At each end of a 21.6 V battery pack, one row of four cells has to be joined and connected to the pack's main lead.

- The cells stand in line, 19.4 mm apart, with their ends level. At one end of the pack these are flat cans, at the other 6.6 mm buttons. Round each button an insulating ring covers the can's rim, which is the cell's minus; the ring's top lies 0.1 mm below the button's.
- The pack gives 12 A, and 24 A for short climbs, shared equally by the four cells.
- The lead joins between the third and the fourth cell.
- The next row's strip, at another voltage, begins 13.4 mm from this row's centre line.
- It must suit spot welding and stand damp air.
- 40,000 a year, two to a pack.

Plain DC01 steel with a thin nickel plating is enough here, and cheaper than solid nickel. It welds well to steel cans, because its own resistance puts the heat at the spot. One stroke of a compound die cuts outline and holes.

The strip is 70 x 12 x 0.3 mm. It covers the centres of the outer cells, 58.2 mm apart, with 5.9 mm beyond them. Half its width is 6 mm, which leaves 7.4 mm to the next strip. At the buttons it crosses the cans' rims, and only the insulating rings keep it from shorting the cells: no cell may be welded without its ring.

Between the cells and the lead flow 6, 12 and 18 A at the peak. With 3.6 mm² of steel, about 0.75 milliohms from cell to cell, the strip then loses some 0.3 W, and a quarter of that at 12 A. Three 3 mm holes lie midway between the cells.

The model, in CadQuery:

```python
"""End strip."""

import cadquery as cq

CELL_PITCH = 19.4
CELL_COLUMNS = 4
STRIP_T = 0.3

result = (
    cq.Workplane("XY")
    .box(70, 12, STRIP_T, centered=(True, True, False))
    .edges("|Z")
    .fillet(2)
    .faces(">Z")
    .workplane(origin=(0, 0, STRIP_T))
    .rarray(CELL_PITCH, 1, CELL_COLUMNS - 1, 1)
    .hole(3)
)
```
